Please design the input shaft of a robot's forearm-roll reducer. A motor pinion drives it at 2:1, and cables run through its middle.

All positions are from the rear end of the rear bearing.
- Bearings 35 × 47 × 7 at 0 to 7 and 150 to 157. The front one locates the shaft.
- Pinion: module 1, 30 teeth, 45 mm off the axis, teeth from 8 to 20. The gear room is 64 across.
- Wave generator of the reducer: bore 33, from 157 to 169, driven by two dogs 6 wide and 6 deep in its front end. It must be held lengthwise.
- A cable tube of 25 mm outside diameter passes through and turns independently.
- Between the bearings the housing's bore is 42 mm.

Peak torque is 3.8 Nm at up to 2,100 rpm, in grease. We build 300 a year.

The cable tube sets the bore: 27 mm leaves 1 mm all round. The torque is tiny for a shaft this wide, so wear on the teeth decides the material. Shaft and gear are one piece of 16MnCr5, turned from thick-walled tube, hobbed, case-hardened on the teeth and ground on the seats.

A ratio of 2:1 with a 30-tooth pinion gives 60 teeth, 62 mm across. They are 10 wide, inside the pinion's 12. The body is 38 mm, 2 mm clear of the housing.

The front bearing seat is 6.5 long for a 7 mm bearing. The wave generator therefore keeps the bearing's inner ring at the 38 mm shoulder. A circlip in a 31.3 mm groove at 169 holds both. A cross slot 6.1 wide and 11.5 deep takes the two dogs, each with about 3.8 / 0.030 = 127 N at the middle of the 3 mm wall.

CAD program (FreeCAD, mm):

```python
"""J4 hollow shaft."""

import math
import FreeCAD as App
import Part
from FreeCAD import Vector

LEAD = 0.5
PLAY = 0.04
TIGHT = 0.015


def polar(radius, angle):
    return radius * math.cos(math.radians(angle)), radius * math.sin(math.radians(angle))


J4_WHEEL = (1, 60, 9, 10)  # module, teeth, z, width
DOG = 6
CIRCLIP, CIRCLIP_Z = (31.3, 38.7, 1.5), 169  # DIN 471 33 x 1.5 in its groove 31.3 x 1.6: it holds the wave generator against the front bearing, which locates the shaft
# z, outside, inside, grooves; steps are (diameter, length) from z upward
J4_SHAFT = (0, [(35 + TIGHT, 7), (38, 2), (62, 10), (38, 131), (35 + TIGHT, 6.5), (33 - PLAY, 17.5)], [(27, 174)], [(CIRCLIP[0], CIRCLIP_Z, CIRCLIP[2] + 0.1)])
DOG_SLOT = (DOG + 0.1, DOG + 5.5)  # width and depth


def spin(points):
    """Revolves a half section of (radius, height) about the z axis."""
    corners = [Vector(r, 0, z) for r, z in points]
    profile = Part.Face(Part.makePolygon(corners + corners[:1]))
    return profile.revolve(Vector(0, 0, 0), Vector(0, 0, 1), 360)


def contour(steps, z, inward=False, edge=LEAD):
    """The (radius, z) line of a row of steps, with each outside corner chamfered."""
    line, way = [], 1 if inward else -1
    for k, (d, length) in enumerate(steps):
        near = [steps[n][0] if 0 <= n < len(steps) else d + 20 * way for n in (k - 1, k + 1)]
        low, high = [min(edge, length / 5) if (other - d) * way > 3 * edge else 0 for other in near]
        line += [(d / 2 + way * low, z)] * bool(low) + [(d / 2, z + low), (d / 2, z + length - high)] + [(d / 2 + way * high, z + length)] * bool(high)
        z += length
    return line


def height(piece):
    return sum(length for _, length in piece[1])


def turn(piece):
    """The body of a turned piece, from its steps."""
    base, outside, inside, grooves = piece
    body = spin(contour(outside, base) + contour(inside, base, inward=True)[::-1])
    widest = max(d for d, _ in outside)
    for d, z, width in grooves:
        body = body.cut(spin([(d / 2, z), (widest, z), (widest, z + width), (d / 2, z + width)]))
    return body


def tooth_gaps(gear, backlash=0.08):
    """What the hob takes out of a blank: involute flanks at 20 degrees."""
    module, teeth, z, width = gear
    pitch, angle = module * teeth / 2, math.radians(20)

    def flank(radius):
        roll = math.acos(min(1, pitch * math.cos(angle) / radius))
        return math.degrees(math.pi / 2 / teeth + math.tan(angle) - angle - math.tan(roll) + roll - backlash / 2 / pitch)

    radii, step = [pitch - 1.25 * module, pitch, pitch + 1.1 * module], 360 / teeth
    left = [Vector(*polar(r, flank(r)), z) for r in radii]
    right = [Vector(*polar(r, step - flank(r)), z) for r in radii[::-1]]
    outline = Part.Wire([
        Part.Arc(*left).toShape(),
        Part.LineSegment(left[-1], right[0]).toShape(),
        Part.Arc(*right).toShape(),
        Part.LineSegment(right[-1], left[0]).toShape(),
    ])
    gap = Part.Face(outline).extrude(Vector(0, 0, width))
    return [gap.rotated(Vector(0, 0, 0), Vector(0, 0, 1), k * step) for k in range(teeth)]


shaft = turn(J4_SHAFT)
shaft = shaft.cut(tooth_gaps(J4_WHEEL))

# slots for the wave generator's dogs
slot_width, slot_depth = DOG_SLOT
slots = Part.makeBox(50, slot_width, slot_depth, Vector(-25, -slot_width / 2, height(J4_SHAFT) - slot_depth))
shaft = shaft.cut(slots).removeSplitter()

result = shaft
Part.show(result)
```
